This is one half of the first segment of a robotic finger, on the side away from the thumb. Measure z along the finger from the knuckle axis, x toward the palm and y sideways from the finger's middle plane, where the other half meets it. The knuckle journal is 5.45 mm. The next segment turns on a 2 mm pin at x 0, z 47, and folds 90° toward the palm; it is 4.8 mm to each side, with a 5.2 mm radius hub. A second 2 mm pin sits at x 2.74, z 45.35. An M2 screw comes from the other half at x -0.5, z 13.6.

A link slides along the inside, out to y 6.38, on pins whose heads reach y 6.42, and a bearing lug stands at y 8.25. In one of the two fingers that take this part, a fixed gear cover of 10.3 mm radius round the knuckle axis reaches y 0.6. Rails 7 mm below the axis must stop the finger when straight and at 90°. A 50 N push on the open finger, 84 mm out, loads those rails. Twenty a year.

The link and the lug leave room for a side plate from y 6.5 to 8, so it is 1.5 mm thick, with 0.12 mm beside the link, 0.08 mm beside its pins and 0.25 mm outside. I mill it from 7075, because the stop is part of the plate and has to be strong.

A flat heel reaches 6.8 mm behind the axis and meets the rail when the finger is straight. The 50 N push puts 50 × 84/6.8 = 618 N on the heels, about 310 N on this one if it bears at its outer edge. The heel's edge is therefore left square, so the full 1.5 mm bears, while the rest of the outer edge is rounded at 1 mm. The rounding of the back edge runs out through the heel and narrows its last 1 mm, down to 0.5 mm at the very back. That last 1 mm still has 1.3 mm², so 310 N on it alone makes about 240 MPa, half of the 500 MPa at which 7075-T6 yields. The palm edge, 7 mm from the axis, makes the stop at 90°.

A 1.1 mm palm wall runs to the middle plane. It starts at z 9.5, where its inner corner is 11.2 mm from the axis and passes the gear cover with 0.9 mm to spare, and ends at z 41, so the next segment can fold. The screw's boss, 3.6 mm across, also reaches the middle plane and is tapped M2. A 20 × 5.6 mm window saves about 0.4 g.

The model, in build123d:

```python
"""Long far plate."""

import math
from collections import namedtuple
from math import atan2, degrees, dist, radians
from build123d import *

def sin(a):
    return math.sin(radians(a))


def cos(a):
    return math.cos(radians(a))


def tan(a):
    return math.tan(radians(a))


def polar(r, a, at=(0, 0)):
    return at[0] + r * sin(a), at[1] + r * cos(a)


PIN_FAST = 2.02
CLEAR = {1.6: 1.8, 2: 2.2, 2.5: 2.7, 3: 3.2, 4: 4.2, 5: 5.2}
COUNTERBORE = {1.6: 3.3, 2: 4.2, 3: 6.2, 4: 7.3}
LEAD_IN = 0.3
FIRST_HALF, PLATE_T, WALL_T, EDGE_R = 8, 1.5, 1.1, 1
HEEL_X, STOP_DEPTH, HEEL_RISE, FIRST_BELLY = -6.8, 7, 25, 12  # heel and palm edge meet the rails at 0 and 90 degrees
FIRST_END, FIRST_END_BACK, FIRST_END_PALM = 4.6, -5.2, 5.9
WALL_START = 9.5
FIRST_SCREW, FIRST_SCREW_SEAT, FIRST_BOSS = (-0.5, 13.6), 2.1, (3, 1.8)  # with the radius of its near and its far boss
JOINT_FACE, JOINT_FACE_DEEP = 3.6, 0.25  # the ring round the pin of a middle or tip joint
LEG_PIN = (-3.3, -7)  # from the middle joint; only the other half has this hole
SECOND_HALF = 4.8
SIDE_PLAY = 0.1
CROSS_R = 3.2
CROSS_AT = 121
CROSS_T = 1.21
CROSS_Y = 2.3
JOURNAL = 5.5
PUSH_COLLAR = 2.6
Size = namedtuple("Size", "first second tip window")
INDEX = Size(44, 23.5, 19.5, (17.5, 34.5, 5.6))
LONG = Size(47, 23.5, 19.5, (17.5, 37.5, 5.6))


def side(y):
    """A sketch in x and z; it extrudes toward -y."""
    return Plane.XZ.offset(-y)


def way(p, q):
    return degrees(atan2(q[1] - p[1], q[0] - p[0]))


def step(p, heading, length):
    return p[0] + length * cos(heading), p[1] + length * sin(heading)


def corners(points, closed=True):
    """For each point (u, v, radius): where its arc starts, the heading there, its radius, and its turn to the left."""
    found = []
    for k, p in enumerate(points):
        before, after = way(points[k - 1], p), way(p, points[(k + 1) % len(points)])
        if not closed and k in (0, len(points) - 1):
            found.append((p[:2], before if k else after, 0, 0))
            continue
        turn, r = (after - before + 180) % 360 - 180, p[2] if len(p) > 2 else 0
        found.append((step(p, before, -r * tan(abs(turn) / 2)), before, r, turn))
    return found


def trace(arcs, shift=0):
    """Start, middle and end of each arc, shifted to the right."""
    for start, heading, r, turn in arcs:
        left = math.copysign(1, turn)
        centre = step(start, heading + 90, left * r)
        yield [step(centre, heading + f * turn - 90, left * r + shift) for f in (0, 0.5, 1)]


def face_of(arcs):
    edges = []
    for (a, b, c), following in zip(arcs, arcs[1:] + arcs[:1]):
        if dist(a, c) > 1e-6:
            edges.append(Edge.make_three_point_arc(a, b, c))
        if dist(c, following[0]) > 1e-6:
            edges.append(Edge.make_line(c, following[0]))
    face = Face(Wire(edges))
    return face if face.normal_at().Z > 0 else -face


def rounded(points):
    """A polygon whose corners (u, v, radius) are rounded."""
    return face_of(list(trace(corners(points))))


def lead_in(mouth, out, d, size=LEAD_IN):
    """The chamfer at the mouth of a bore."""
    with Locations(Plane(origin=mouth, z_dir=out)):
        Cone(d / 2, d / 2 + size, size, align=(Align.CENTER, Align.CENTER, Align.MAX), mode=Mode.SUBTRACT)


def between(p, q, v):
    """The point at height v on the line from p to q."""
    return p[0] + (q[0] - p[0]) * (v - p[1]) / (q[1] - p[1]), v


def first_corners(size):
    end = size.first + FIRST_END
    return [(HEEL_X, -STOP_DEPTH), (0, -STOP_DEPTH), (STOP_DEPTH, STOP_DEPTH * (tan(HEEL_RISE) - 1), STOP_DEPTH), (STOP_DEPTH, FIRST_BELLY, 30), (FIRST_END_PALM, end, 5.5), (FIRST_END_BACK, end, 4)]


def first_pins(size):
    return [(0, size.first), polar(CROSS_R, CROSS_AT, (0, size.first))]


def leg_pin(size):
    return LEG_PIN[0], size.first + LEG_PIN[1]


size = LONG
near = False

out = -1 if near else 1
heel, *_, belly, palm_end, back_end = first_corners(size)
start, end, width = size.window
with BuildPart() as half:
    with BuildSketch(side(out * FIRST_HALF)) as outline:
        add(rounded(first_corners(size)))
    extrude(amount=out * PLATE_T)
    fillet(half.faces().sort_by(Axis.Y)[0 if near else -1].edges().sort_by(Axis.Z)[1:], EDGE_R)  # the heel bears with its whole width
    inside = side(out * (FIRST_HALF - PLATE_T))
    with BuildSketch(inside):  # palm wall
        x, top = between(belly, palm_end, size.first - 6)
        Polygon((STOP_DEPTH - WALL_T, WALL_START), (9, WALL_START), (9, top), (x - WALL_T, top), (STOP_DEPTH - WALL_T, FIRST_BELLY), align=None)
        add(outline.sketch_local, mode=Mode.INTERSECT)
    extrude(amount=out * (FIRST_HALF - PLATE_T))
    boss_h = out * (FIRST_HALF - PLATE_T) - (CROSS_Y - CROSS_T - SIDE_PLAY if size is INDEX else 0)
    with BuildSketch(inside):  # screw boss
        with Locations(FIRST_SCREW):
            Circle(FIRST_BOSS[0 if near else 1])
    extrude(amount=boss_h)
    if size is INDEX and not near:  # a collar that only the index finger's half has
        with BuildSketch(inside):
            with Locations(FIRST_SCREW):
                Circle(PUSH_COLLAR)
        extrude(amount=FIRST_HALF - PLATE_T - CROSS_Y - SIDE_PLAY)
    if near:
        low, high = between(heel, back_end, WALL_START), between(heel, back_end, size.first - 9)
        with BuildSketch(inside):  # back wall, up to the link
            Polygon(low, (low[0] + WALL_T, low[1]), (high[0] + WALL_T, high[1]), high, align=None)
        extrude(amount=-(FIRST_HALF - PLATE_T + SECOND_HALF - SIDE_PLAY))
        with BuildSketch(inside):  # thrust pad beside the second segment, and a web to the boss
            with Locations((0, high[1])):
                Rectangle(20, 20, align=(Align.CENTER, Align.MIN))
            add(outline.sketch_local, mode=Mode.INTERSECT)
        extrude(amount=-(FIRST_HALF - PLATE_T - SECOND_HALF - SIDE_PLAY))
        with BuildSketch(inside):
            (x, z), wall = FIRST_SCREW, [(u + WALL_T, v) for u, v in (low, high)]
            add(rounded([between(low, high, z - 2), (x, z - 2), (x, z + 3), (*between(*wall, z + 3), 1.7), between(*wall, z + 5), between(low, high, z + 5)]))
        extrude(amount=boss_h)
    with BuildSketch(side(0)):
        Circle(JOURNAL / 2)
        with Locations(*first_pins(size), *([leg_pin(size)] if near else [])):
            Circle(PIN_FAST / 2)
        with Locations(FIRST_SCREW):
            Circle((CLEAR[2] if near else 2) / 2)
        with Locations((0, (start + end) / 2)):
            SlotOverall(end - start, width, rotation=90)
    extrude(amount=FIRST_HALF, both=True, mode=Mode.SUBTRACT)
    lead_in((0, out * (FIRST_HALF - PLATE_T), 0), (0, -out, 0), JOURNAL)
    if near:
        for p, d, depth in ((FIRST_SCREW, COUNTERBORE[2], FIRST_SCREW_SEAT), (first_pins(size)[0], JOINT_FACE, JOINT_FACE_DEEP)):
            with BuildSketch(side(-FIRST_HALF)):
                with Locations(p):
                    Circle(d / 2)
            extrude(amount=-depth, mode=Mode.SUBTRACT)

result = half.part
```
